Four transformer radiators travel lying flat, stacked with battens between them. Design the upright tie that links their lugs at one corner of the stack.

- **Bolts:** four horizontal M10 bolts, one per lug, at 0, 502.2, 1,004.4 and 1,506.6 mm above the lowest. Each may sit 15 mm higher or lower, as the stack varies.
- **Seat:** a 2 mm steel spacer on each lug, with foam round it to protect the paint. The bolt ends 35.5 mm beyond the spacer. Its nut sits on a 20 mm washer, on the tie's side.
- **Room:** the radiators' header tubes pass 27.5 mm to one side of the bolt line. The tie may run 240 mm past the outer bolts.
- **Load:** battens carry the weight, and straps and lashings secure the stack. Allow for a knock of 260 N across the tie at an end lug, a tenth of one 265 kg radiator's weight.
- **Surroundings:** outdoor storage and sea freight.
- **Quantity:** 3,000 a year.

A long, straight link with four bolts needs no special section, so I saw stock 40 × 40 × 4 mm angle in S235 to 1,667 mm. It is slotted and then hot-dip galvanised, so zinc also covers the cut edges.

The stack's height varies, so round holes would not line up. Slots 45 mm long let a 10 mm bolt move 17.5 mm either way from the middle, against the 15 mm asked. They are 11 mm wide and repeat at the lugs' 502.2 mm pitch.

The slot line lies 22 mm from the angle's heel. The 20 mm washer then clears the 5 mm root radius by 3 mm, and the heel stays 5.5 mm from the header tubes. The second leg stiffens the tie and, at 40 mm, stands 4.5 mm beyond the bolt ends.

For the knock I treat the end bay as a cantilever: 260 N × 502 mm = 131,000 Nmm. Through a slot the angle's modulus is about 1,060 mm³ in its worst direction, which gives 123 MPa against a yield of 235 MPa.

The part in CadQuery (millimetres):

```python
"""Tie angle, drawn lying along X; x = 0 is midway between the outer slots, 753.3 mm from the middle of each."""

import cadquery as cq

RADIATORS = 4
WIDTH = 480
COAT = 0.1  # paint on the panels' edges
ANGLE_LEG, ANGLE_T, ANGLE_ROOT = 40, 4, 5
ANGLE_ABOVE, ANGLE_BELOW = 65, 95  # shared equally: each end runs 80 past the middle of its outer slot
SLOT_W, SLOT_L, SLOT_LINE = 11, 45, 22
BATTEN_T = 22
TIER = WIDTH + 2 * COAT + BATTEN_T
ANGLE_L = round(ANGLE_BELOW + (RADIATORS - 1) * TIER + ANGLE_ABOVE)

angle = (
    cq.Workplane("YZ")
    .polyline(
        [
            (0, 0),
            (ANGLE_LEG, 0),
            (ANGLE_LEG, ANGLE_T),
            (ANGLE_T, ANGLE_T),
            (ANGLE_T, ANGLE_LEG),
            (0, ANGLE_LEG),
        ]
    )
    .close()
    .extrude(ANGLE_L / 2, both=True)
    .edges(cq.selectors.NearestToPointSelector((0, ANGLE_T, ANGLE_T)))
    .fillet(ANGLE_ROOT)
)

slots = (
    cq.Workplane("XY")
    .center(0, SLOT_LINE)
    .rarray(TIER, 1, RADIATORS, 1)
    .slot2D(SLOT_L, SLOT_W)
    .extrude(ANGLE_T)
)

result = angle.cut(slots)
```
